Inside a robot's hollow forearm a 36 mm drive tube spins at up to 2,700 rpm. An air hose of 10 mm and a signal lead of 7 mm must pass the same way without ever touching it. Design the guard for one line; the same piece serves both, so we need 800 a year.

Datum is the drive tube's axis. The two guards lie side by side in a channel under it, 39 mm wide, with its floor 61.7 mm below the axis. During assembly a rubber ring of 95 mm diameter slides along the axis above them. Clips hold them at two places 1,060 mm apart, which are reached through hatches. Hose and lead are threaded in from the end. Some grease and condensation must be expected.

The rubber ring reaches 47.5 mm below the axis and the channel's floor lies at 61.7, so 14.2 mm of height remains. A round tube of 12 mm fits with room above and below, and two of them fit the 39 mm channel.

The 10 mm hose sets the inside. A 0.8 mm wall leaves a 10.4 mm bore, enough to push the hose through, and the thinner lead has ample room. A plastic tube with so thin a wall could sag between two clips a metre apart. Steel stays straight, and stainless needs no coating inside, where none could be checked.

The piece is sawn from stock tube at 1,080 mm, so each end stands 10 mm past the middle of its clip. It has no holes or bends. If its ends were left square from the saw, a burr there would cut the hose, which has only 0.2 mm of room all round, or the lead. So both ends are deburred inside and out, and the bore's mouths are rounded to 0.3 mm, which leaves 0.5 mm of the wall flat.

The part in OpenSCAD (millimetres):

```openscad
// Conduit, drawn on its own axis with one end at z = 0; the drive tube's axis, the brief's datum, runs parallel to it outside the part.

$fn = 96;

CONDUIT_D = 12;
CONDUIT_BORE = 10.4;
CONDUIT_LEN = 1080;
MOUTH_R = 0.3;  // hose and lead are threaded in over the bore's mouths; both ends are first deburred inside and out

// Points of an arc about c, clockwise from angle a0 to a1.
function arc(c, r, a0, a1, steps = 12) =
    [for (i = [0:steps]) let (a = a0 + (a1 - a0) * i / steps) c + r * [cos(a), sin(a)]];

// A tube standing on z = 0, its bore rounded at both mouths.
module tube(d, bore, length, mouth_r) {
    x = bore / 2 + mouth_r;
    rotate_extrude()
        polygon(concat(
            arc([x, mouth_r], mouth_r, 270, 180),
            arc([x, length - mouth_r], mouth_r, 180, 90),
            [[d / 2, length], [d / 2, 0]]
        ));
}

tube(CONDUIT_D, CONDUIT_BORE, CONDUIT_LEN, MOUTH_R);
```
